A folding stabilizer leg turns on a 19.94 mm upright pin, and this lower eye of its hinge also holds the indexing plunger that locks the leg. Measured from the platform's corner, x along its long side and y outward, the pin stands at x = 50, y = 65 mm and the plunger at x = 89.8, y = 69.2; the plunger screws in from below with an M20 × 1.5 thread 14.5 mm long and a 24 mm hexagon. The part is welded into an angle with inner faces at x = 10 and y = 10, the longer one ending at x = 110, and takes 24 kN outward from the pin, 6.5 kN sideways from the plunger and the raised leg's weight, indoors; 400 are made a year.

Two forces meet here, and both should reach the angle without bending a thin neck. The pin's eye is a 33 mm radius on a block that fills the angle's corner. With 15 mm plate the steel beside the 20.3 mm hole carries 24 kN at 35 MPa.

The plunger gets an ear of 20 mm radius, which leaves 10 mm round its thread and seats the whole hexagon. The ear runs straight down to the angle, so the weld along that side is 100 mm long and the locking force does not twist the eye.

The plate is laser-cut from S235 and tapped through. Its 15 mm take the whole threaded length of the plunger. Eye and thread are in one piece, so their 40 mm distance does not depend on welding.

CAD program (CadQuery, mm):

```python
"""Lock lug. The lower lug, which carries the leg, with an ear for its plunger."""

from math import cos, radians, sin
import cadquery as cq

ANGLE_T = 10
PIVOT_IN, PIVOT_OUT = 50, 65  # the leg's pivot from the deck's corner
LUG_R = 33
LUG_T = 15
LOCK_EAR = 20
PIN_HOLE = 20.3
LOCK_R, LOCK_ANGLE, LOCK_THREAD = 40, 6, 20  # a kick of 500 N at the foot puts 6.5 kN on the pin


def polar(r, angle):
    return r * cos(radians(angle)), r * sin(radians(angle))


LOCK_AT = cq.Vector(PIVOT_IN, PIVOT_OUT) + cq.Vector(*polar(LOCK_R, LOCK_ANGLE))


def make_hinge_lug():
    return (
        cq.Workplane(origin=(ANGLE_T, ANGLE_T, 0))
        .rect(PIVOT_IN + LUG_R - ANGLE_T, PIVOT_OUT - ANGLE_T, centered=False)
        .extrude(LUG_T)
        .union(cq.Workplane(origin=(PIVOT_IN, PIVOT_OUT, 0)).circle(LUG_R).extrude(LUG_T))
        .faces(">Z")
        .workplane(origin=(PIVOT_IN, PIVOT_OUT, LUG_T))
        .hole(PIN_HOLE)
    )


lug = make_hinge_lug()
ear = (
    cq.Workplane(origin=(LOCK_AT.x, LOCK_AT.y, 0))
    .moveTo(-LOCK_EAR, 0)
    .threePointArc((0, LOCK_EAR), (LOCK_EAR, 0))
    .vLine(ANGLE_T - LOCK_AT.y)
    .hLine(-2 * LOCK_EAR)
    .close()
    .extrude(LUG_T)
)

result = (
    lug.union(ear)
    .faces(">Z")
    .workplane(origin=(LOCK_AT.x, LOCK_AT.y, LUG_T))
    .hole(LOCK_THREAD)
)
```
